This shaft links the first and second reductions of a gearbox. It turns at 340 rpm in oil and carries 27 Nm.

Positions run from the front bearing's outer end, z = 0.

- Front bearing 15x42x13, z 0 to 13. Rear bearing 12x37x12, z 59 to 71, with up to 1.5 kN on it.
- Driven wheel: 55 teeth, module 1.25, right-hand helix 20°, 20° pressure angle, shift −0.3, face from z 15 to 37, on an axis 47.22 mm away. The tooth force is 2.55 kN. The wheel overhangs its bearings, and tilts under load.
- Driving wheel: hub from z 39 to 56, bore 18 mm, with a keyway for a 6 x 6 mm key. It has to stay put under 240 N of thrust.
- The driving wheel slides on along the shaft; the driven wheel comes into mesh from the side.
- Flanks hard enough for about 1,000 MPa.
- Quantity: 5,000 a year.

The axis distance and the 55-tooth wheel leave 16 teeth for the pinion. At that size its root is only 18.9 mm across, too small to bore for a separate shaft, so pinion and shaft are one piece.

It's turned from 20MnCr5, hobbed and case hardened for the flank pressure, then ground on its seats between centre holes. All seats lie below the tooth root, so the hob runs out freely at both ends. The teeth are 26 mm wide, 2 mm beyond the wheel on each side, and chamfered at both ends. Their flanks are hobbed with 0.012 mm of crown and 0.02 mm of relief toward the front end. On straight flanks the driven wheel's tilt would crowd the load onto that end, beyond 1,000 MPa. The model draws the flanks straight, as amounts this small wouldn't show, and names both for the drawing.

The pinion's ends are the shoulders for the front bearing and the driving wheel. The wheel's seat is 18.02 mm for a press fit, with a keyway and a groove for a retaining ring.

Beside the keyway a 14.5 mm circle remains. It sees 45 MPa in torsion, and about 120 MPa in bending from 1.5 kN at 23.5 mm.

The model, in FreeCAD:

```python
"""Second pinion shaft.

Here the front bearing's outer end, the brief's z = 0, lies at z = 123.
"""

import math
import FreeCAD as App
import Part
from FreeCAD import Vector

B6301_BORE, B6301_WIDTH = 12, 12
B6302_BORE, B6302_WIDTH = 15, 13
RING_18_GROOVE, RING_18_SLOT = 17, 1.3  # DIN 471
KEY_1_WIDTH, KEY_1_HEIGHT, KEY_1_LENGTH, KEY_1_IN_SHAFT = 6, 6, 14, 3.5  # DIN 6885 A
FIRM = 0.02
K5 = 0.007
SNUG = 0.012
EDGE = 0.5
RELIEF = 2
RELIEF_DEPTH = 0.2
PRESSURE_ANGLE = 20
BACKLASH = 0.07
SHIFT = 0.3
WHEEL_1_BORE, WHEEL_1_HUB_TO = 18, 8  # the hub's end counts from the middle of the teeth
TEETH, MODULE, HELIX, WIDTH = 16, 1.25, -20, 26  # helix: + is right-handed
# The flanks are hobbed so much crowned, and eased so much toward the front end for the driven wheel's tilt; drawn straight
CROWN, LEAD_RELIEF = 0.012, 0.02
MESH_2_AT = 149
MESH_1_AT = 171
B6302_AT = 123
B6301_AT = 182
CENTRE_HOLE = 4
RING_18_AT = MESH_1_AT + WHEEL_1_HUB_TO

pitch_radius = TEETH * MODULE / math.cos(math.radians(HELIX)) / 2
tip_d = round(2 * (pitch_radius + MODULE * (1 + SHIFT)), 2)
lead = 2 * math.pi * pitch_radius / math.tan(math.radians(HELIX))


def polar(radius, angle):
    return Vector(radius * math.cos(math.radians(angle)), radius * math.sin(math.radians(angle)), 0)


def turned(points):
    """The solid of an (r, z) outline about z."""
    outline = [Vector(r, 0, z) for r, z in points]
    face = Part.Face(Part.makePolygon(outline + outline[:1]))
    return face.revolve(Vector(0, 0, 0), Vector(0, 0, 1), 360)


def flank():
    """(radius, degrees from the middle of the gap) from root to tip, as a hob with rounded corners generates it."""
    m, r = MODULE, pitch_radius
    slant, alpha = math.cos(math.radians(HELIX)), math.radians(PRESSURE_ANGLE)
    corner, across = 0.3 * m, math.atan2(math.tan(alpha), slant)

    def half(v):
        return math.pi * m / 4 + BACKLASH / 2 + (v - SHIFT * m) * math.tan(alpha)

    low = (SHIFT - 1.25) * m + corner
    high = (math.sqrt((tip_d / 2) ** 2 - (r * math.cos(across)) ** 2) - r * math.sin(across)) * math.sin(across)
    rack = [(half(low) - corner / math.cos(alpha) + corner * math.cos(a), low - corner * math.sin(a), a)
            for a in map(math.radians, (90, 55, 32))]
    rack += [(half(v), v, alpha) for v in (low + (high - low) * k / 5 for k in range(6))]
    touch = [(u / slant, v, -v * slant / math.tan(a)) for u, v, a in rack]
    return [(math.hypot(x, r + v), math.degrees(math.atan2(x, r + v) - (x - u) / r)) for u, v, x in touch]


def spline(points):
    curve = Part.BSplineCurve()
    curve.interpolate(points)
    return curve.toShape()


def toothed():
    """Helical teeth about z, with a gap on +x in the middle of their width, at z = 0."""
    side, pitch, twist = flank(), 360 / TEETH, 360 * WIDTH / lead
    (root, foot), (tip, top) = side[0], side[-1]
    edges = []
    for k in range(TEETH):
        gap = k * pitch - twist / 2
        edges.append(Part.Arc(*[polar(root, gap + a) for a in (-foot, 0, foot)]).toShape())
        edges.append(spline([polar(radius, gap + a) for radius, a in side]))
        edges.append(Part.Arc(*[polar(tip, gap + a) for a in (top, pitch / 2, pitch - top)]).toShape())
        edges.append(spline([polar(radius, gap + pitch - a) for radius, a in reversed(side)]))

    spine = Part.Wire([Part.makeLine(Vector(0, 0, 0), Vector(0, 0, WIDTH))])
    helix = Part.makeHelix(abs(lead), WIDTH, 1, 0, lead < 0)
    sweep = Part.BRepOffsetAPI.MakePipeShell(spine)
    sweep.setAuxiliarySpine(helix, True, 0)
    sweep.add(Part.Wire(edges))
    sweep.build()
    sweep.makeSolid()
    return sweep.shape().translated(Vector(0, 0, -WIDTH / 2))


# The stepped shaft with its grooves and centre holes, and a core inside the teeth
r, half = tip_d / 2, WIDTH / 2
core = (TEETH * MODULE - 6) / 2
seat_6302 = (B6302_BORE + K5) / 2
seat_wheel = (WHEEL_1_BORE + FIRM) / 2
seat_6301 = (B6301_BORE + K5) / 2
relief_6302 = B6302_BORE / 2 - RELIEF_DEPTH
relief_wheel = WHEEL_1_BORE / 2 - RELIEF_DEPTH
relief_6301 = B6301_BORE / 2 - RELIEF_DEPTH
teeth_from, teeth_to = MESH_2_AT - half, MESH_2_AT + half
end = B6301_AT + B6301_WIDTH
centre_depth = CENTRE_HOLE * math.cos(math.radians(30))

shaft = turned([
    (0, B6302_AT + centre_depth),
    (CENTRE_HOLE / 2, B6302_AT),
    (seat_6302 - EDGE, B6302_AT),
    (seat_6302, B6302_AT + EDGE),
    (seat_6302, teeth_from - RELIEF),
    (relief_6302, teeth_from - RELIEF),
    (relief_6302, teeth_from),
    (core, teeth_from),
    (core, teeth_to),
    (relief_wheel, teeth_to),
    (relief_wheel, teeth_to + RELIEF),
    (seat_wheel, teeth_to + RELIEF),
    (seat_wheel, RING_18_AT),
    (RING_18_GROOVE / 2, RING_18_AT),
    (RING_18_GROOVE / 2, RING_18_AT + RING_18_SLOT),
    (seat_wheel, RING_18_AT + RING_18_SLOT),
    (seat_wheel, B6301_AT - EDGE),
    (seat_wheel - EDGE, B6301_AT),
    (relief_6301, B6301_AT),
    (relief_6301, B6301_AT + RELIEF),
    (seat_6301, B6301_AT + RELIEF),
    (seat_6301, end - EDGE),
    (seat_6301 - EDGE, end),
    (CENTRE_HOLE / 2, end),
    (0, end - centre_depth),
])

# Keyway
x = WHEEL_1_BORE / 2 - KEY_1_IN_SHAFT
y = KEY_1_WIDTH / 2 - SNUG
key_middle = RING_18_AT - 7.5
z0, z1 = key_middle - KEY_1_LENGTH / 2, key_middle + KEY_1_LENGTH / 2
slot = Part.Wire([
    Part.LineSegment(Vector(x, y, z0 + y), Vector(x, y, z1 - y)).toShape(),
    Part.Arc(Vector(x, y, z1 - y), Vector(x, 0, z1), Vector(x, -y, z1 - y)).toShape(),
    Part.LineSegment(Vector(x, -y, z1 - y), Vector(x, -y, z0 + y)).toShape(),
    Part.Arc(Vector(x, -y, z0 + y), Vector(x, 0, z0), Vector(x, y, z0 + y)).toShape(),
])
shaft = shaft.cut(Part.Face(slot).extrude(Vector(KEY_1_HEIGHT, 0, 0)))

# Teeth, chamfered at both ends
pinion = toothed()
for way in (-1, 1):
    pinion = pinion.cut(turned([
        (r - EDGE - 1, way * (half + 1)),
        (r + 1, way * (half + 1)),
        (r + 1, way * (half - EDGE - 1)),
    ]))
pinion.translate(Vector(0, 0, MESH_2_AT))

result = shaft.fuse(pinion).removeSplitter()
Part.show(result)
```
